This cross wall of a transport robot also roofs the scanner's slot and takes about 250 N from each front caster. From the floor at the robot's middle (x right, y aft, z up), its rear face is at y -120, up to z 352; the roof's underside is at z 90, out to y -276, within a 552 mm square with 53 mm corner cuts. Side walls (3 mm) enter at x ±95.5, z 140; gussets (3 mm) at x ±95.5, y -183; saddles lie above z 344 from x ±200. Through the roof go a 50 mm scanner head at y -238, which draws forward 3.7 mm off its locating pins, M5 studs at (±36, -188) and (0, -145), and cover pins at (±150, -267) and (±267, -143.5). A tray bolts on at (0, 334) and (±65, 192), its nuts protruding at x 14 and 162, z 252 and 328, and x -27.5, z 207 and 317. Cables need 84 x 72 mm at (±215, 294). Cooling air enters through the roof. Yearly: 100.

Wall and roof meet along the full width, and the casters' load has to turn that corner. I fold both from one sheet of 3 mm mild steel, so no weld runs along the corner; slots in the roof and the wall take the tabs of gussets and side walls. The outline is laser-cut before folding, with notches for the saddles.

The scanner's opening is 53 mm wide and 56 mm long, which leaves the head 4.5 mm of forward travel, 0.8 mm more than it needs to come off its pins. Ten slots of 40 x 5 mm, five on each side, let in air through about 2,000 mm².

The cover's pins enter slots that open forward, so the cover slides on from the front. Holes of 10 mm behind the tray clear its nuts and let it lie flat. The cable openings have 12 mm corners, which an edge strip can follow.

The model, in CadQuery:

```python
"""Front bulkhead. Its foot is folded out into the ledge that roofs the scanner's slot and bears on the front casters."""

import math
import cadquery as cq

HALF, CHAMFER = 280, 55
SLOT_TOP = 88
DECK_Z = 352
SCANNER_Y, SCANNER_HEAD_D = -238, 50
SKIN, PLATE = 2, 3
CLINCH_HOLE = {3: 4.2, 4: 5.4, 5: 6.4, 6: 8.7}
TAB, TAB_PLAY = 20, 0.3
SIDES = (1, -1)


def mirrored(*spots):
    """Each spot on the right, and its twin on the left."""
    return [(side * x, y) for x, y in spots for side in SIDES]


def corners(x, y, about=(0, 0)):
    return [(about[0] + i * x, about[1] + j * y) for j in SIDES for i in SIDES]


FRAME_HALF = HALF - 2 * SKIN
LEDGE_Z = SLOT_TOP + SKIN
BAY_L = 240
FRONT_Y = -BAY_L / 2
WALL_X = 94
WALL_TAB_Z = 140
GUSSET_TAB = 60
SADDLE_X, SADDLE_END, SADDLE_T = 200, 130, 8
TRUNK, TRUNKS_AT = (84, 72, 12), mirrored((215, 294))
VENT, VENT_PITCH, INLET_AT = 5, 9, (215, -220)
SCREW_LINE = HALF - 13
HOOK_SLOT = (6, 9)
RETURN_END = SADDLE_END + 2
FRONT_COVER_PINS = mirrored((150, -SCREW_LINE), (SCREW_LINE, -RETURN_END - 2.5 - HOOK_SLOT[1]))
TRAY_BOLTS = [(0, 334), *mirrored((65, 192))]
UPPER_ROW = 290
COMPUTER_AT = (88, UPPER_ROW)
COMPUTER_HOLES = corners(74, 38)
SAFETY_AT = (-27.5, 262)
SAFETY_HOLES = [(0, 55), (0, -55)]
JACKS = [*mirrored((36, -188)), (0, -145)]


def holes(plane, spots, diameter, reach=SADDLE_T):
    """Round holes, reach to both sides of the plane."""
    return cq.Workplane(plane).pushPoints(spots).circle(diameter / 2).extrude(reach, both=True)


def windows(plane, spots, width, height, radius=0, reach=SADDLE_T):
    """Square or round-cornered openings, reach to both sides of the plane."""
    cut = cq.Workplane(plane).pushPoints(spots).rect(width, height).extrude(reach, both=True)
    return cut.edges(cq.selectors.ParallelDirSelector(plane.zDir)).fillet(radius) if radius else cut


def hook_slot(plane, x, y, t=SKIN):
    """Slot that holds the foot of a cover, with a flared mouth that opens toward -y."""
    half, mouth = HOOK_SLOT[0] / 2, HOOK_SLOT[1]
    return (
        cq.Workplane(plane)
        .center(x, y)
        .moveTo(half, 0)
        .threePointArc((0, half), (-half, 0))
        .lineTo(-half, 3 - mouth)
        .lineTo(-half - 1, -mouth)
        .lineTo(-half - 1, -mouth - 1)
        .lineTo(half + 1, -mouth - 1)
        .lineTo(half + 1, -mouth)
        .lineTo(half, 3 - mouth)
        .close()
        .extrude(t)
    )


def shifted(spots, by, flip=1):
    return [(by[0] + flip * x, by[1] + y) for x, y in spots]


RIB_X = WALL_X + PLATE / 2
FRONT_GUSSETS = mirrored((RIB_X, FRONT_Y - PLATE))
CONTROL_SCREWS = shifted(COMPUTER_HOLES, COMPUTER_AT) + shifted(SAFETY_HOLES, SAFETY_AT)

face = cq.Plane.named("XZ", (0, FRONT_Y, 0))
ledge = cq.Plane.named("XY", (0, 0, LEDGE_Z))

# folded sheet, with its front corners cut to the robot's plan
flat = HALF - CHAMFER - 2 * SKIN * math.tan(math.pi / 8)
p = (
    cq.Workplane("YZ")
    .moveTo(-FRAME_HALF, LEDGE_Z)
    .lineTo(FRONT_Y - 2 * PLATE, LEDGE_Z)
    .tangentArcPoint((2 * PLATE, 2 * PLATE))
    .lineTo(FRONT_Y, DECK_Z)
    .lineTo(FRONT_Y - PLATE, DECK_Z)
    .lineTo(FRONT_Y - PLATE, LEDGE_Z + 2 * PLATE)
    .tangentArcPoint((-PLATE, -PLATE))
    .lineTo(-FRAME_HALF, LEDGE_Z + PLATE)
    .close()
    .extrude(FRAME_HALF, both=True)
    .edges("|Z")
    .edges("<Y")
    .chamfer(FRAME_HALF - flat)
)

# seats for the saddles and side walls, ways for leads and air, and the holes of a tray
p = (
    p.cut(windows(face, mirrored((SADDLE_X + 50, DECK_Z)), 100, 2 * SADDLE_T))
    .cut(windows(face, mirrored((RIB_X, WALL_TAB_Z)), PLATE + TAB_PLAY, TAB + TAB_PLAY))
    .cut(windows(face, TRUNKS_AT, *TRUNK))
    .cut(windows(face, mirrored((88, UPPER_ROW)), 110, 56, 15))
    .cut(holes(face, TRAY_BOLTS, CLINCH_HOLE[5]))
    .cut(holes(face, CONTROL_SCREWS, 10))  # room for the nuts on the back of the tray
    .cut(windows(face, [(0, WALL_TAB_Z + 3)], 140, 62, 20))
)

# the scanner draws forward off its pins
scanner = (
    cq.Workplane(ledge)
    .center(0, SCANNER_Y - 1.5)
    .slot2D(SCANNER_HEAD_D + 6, SCANNER_HEAD_D + 3, 90)
    .extrude(PLATE)
)
vents = mirrored(*((INLET_AT[0], INLET_AT[1] + VENT_PITCH * k) for k in range(-2, 3)))
p = (
    p.cut(scanner)
    .cut(windows(ledge, vents, 40, VENT, 2))  # cooling air comes in here
    .cut(windows(ledge, shifted(FRONT_GUSSETS, (0, -GUSSET_TAB)), PLATE + TAB_PLAY, TAB + TAB_PLAY))
    .cut(holes(ledge, JACKS, 5))
)
for x, y in FRONT_COVER_PINS:
    p = p.cut(hook_slot(ledge, x, y, PLATE))

# way of the pins at the sides
way_w = 2 * (HALF - SCREW_LINE + HOOK_SLOT[0] / 2 + 1)
way_y = FRONT_COVER_PINS[2][1] - HOOK_SLOT[1] - 50
p = p.cut(windows(ledge, mirrored((HALF, way_y)), way_w, 100))

result = p
```
